A gantry's bridge is a steel tube held only along its bottom and the lower half of its sides, while the load pulls on its front face. Something inside must keep the section square near each support.

- Tube inside: 164 wide, 264 high, corner radius 8, as rolled.
- Its inner face lies 290 in from the open end, and it is put in from there.
- Torque passing into the nearer support: up to 520 N m.
- At one end of the bridge, a bundle of cables and hoses, about 55 wide and 40 high, passes through, centred 90 below the tube's middle. A rubber trim protects it and takes 2 mm off the edge.
- Joined permanently to the tube.
- 80 a year.

A flat plate across the tube stops it from leaning into a lozenge. It is S235, like the tube, so it welds without trouble, and 10 mm thick. The torque is only a shear flow of 520,000 / (2 x 172 x 272) = 5.6 N/mm round the walls, so strength does not set the thickness.

Each plate is cut to its own end of its own tube, and marked with both. It is 1 mm under the least width and height found there, so that it goes in and can be pushed against two walls for welding. Its corners are cut off by 2 more than the largest radius. In a nominal tube, for which the program stands, that makes 163 x 263 with corner cuts of 10.

One size for all tubes might not go in. A rolled tube's sides may be out by 0.6%, which is 1.7 mm on 280 and 0.7 more than the plate's play, and the bead of its own seam stands inside on a flat side, where a plain edge has no room for it. It may also be out of square by 1 degree, which is 4.6 mm over a height of 264. So before the plates are cut, each tube's inside is measured from the open end to 290 in, and its lean taken with a square. These measures and the bead's place are entered at the head of the program, which cuts the upright edges to the tube's lean, and a notch 15 wide and 4 deep where the bead runs. The tube is turned so that the bead isn't underneath, where the notch would thin the strip below the window from 12 mm to 8. The program has it on top.

The window is 100 x 60 with 15 mm corners, centred 90 below the middle. It leaves a 12 mm strip underneath, whatever the tube's height, so the plate remains a closed frame. Laser cutting makes outline and window in one go. The plate is oiled together with the tube's inside after welding.

The part in FreeCAD (millimetres):

```python
"""Bridge diaphragm."""

import FreeCAD as App
import Part
from FreeCAD import Vector

PORTAL_TOP = 2400
TUBE_W, TUBE_D = 280, 180
BRIDGE_WALL = 8
SEAT_T = 20
SEAT_TOP = PORTAL_TOP + SEAT_T
BRIDGE_BOTTOM = SEAT_TOP + SEAT_T
BRIDGE_CABLES_Z = 2490
DIAPHRAGM_T = 10
DIAPHRAGM_GAP = 1
DIAPHRAGM_WINDOW = (100, 60)

# Measured at each end of each tube, and entered before its plate is cut; here they are a nominal tube's
INSIDE_W, INSIDE_H = TUBE_D - 2 * BRIDGE_WALL, TUBE_W - 2 * BRIDGE_WALL  # the least found
LEAN = 0  # of the upright sides over their height, to the right as seen from the open end
CORNER_R = BRIDGE_WALL  # the largest found
BEAD_AT = (0, INSIDE_H / 2 - DIAPHRAGM_GAP)  # where the seam's bead meets the plate's edge, never underneath
BEAD_NOTCH = (15, 8)  # half of the 8 lies outside the plate; (8, 15) for a bead on an upright side


def centred_box(size, at):
    """A box as thick as the plate, centred on a point of its outline's plane."""
    return Part.makeBox(size[0], size[1], DIAPHRAGM_T, Vector(at[0] - size[0] / 2, at[1] - size[1] / 2, 0))


def upright_edges(shape):
    """The edges that run through the plate's thickness."""
    return [e for e in shape.Edges if e.BoundBox.ZLength > DIAPHRAGM_T / 2]


w, h = INSIDE_W - DIAPHRAGM_GAP, INSIDE_H - DIAPHRAGM_GAP
corners = [
    Vector(-(w + LEAN) / 2, -h / 2, 0),
    Vector((w - LEAN) / 2, -h / 2, 0),
    Vector((w + LEAN) / 2, h / 2, 0),
    Vector((LEAN - w) / 2, h / 2, 0),
]
outline = Part.Face(Part.makePolygon(corners + corners[:1]))
outline.translate(Vector(-DIAPHRAGM_GAP / 2, -DIAPHRAGM_GAP / 2, 0))
diaphragm = outline.extrude(Vector(0, 0, DIAPHRAGM_T))
diaphragm = diaphragm.makeChamfer(CORNER_R + 2, upright_edges(diaphragm))

notch = centred_box(BEAD_NOTCH, BEAD_AT)

window_y = BRIDGE_CABLES_Z - BRIDGE_BOTTOM - BRIDGE_WALL - INSIDE_H / 2  # placed from the tube's floor
window = centred_box(DIAPHRAGM_WINDOW, (0, window_y))
window = window.makeFillet(15, upright_edges(window))

result = diaphragm.cut(notch).cut(window)
Part.show(result)
```
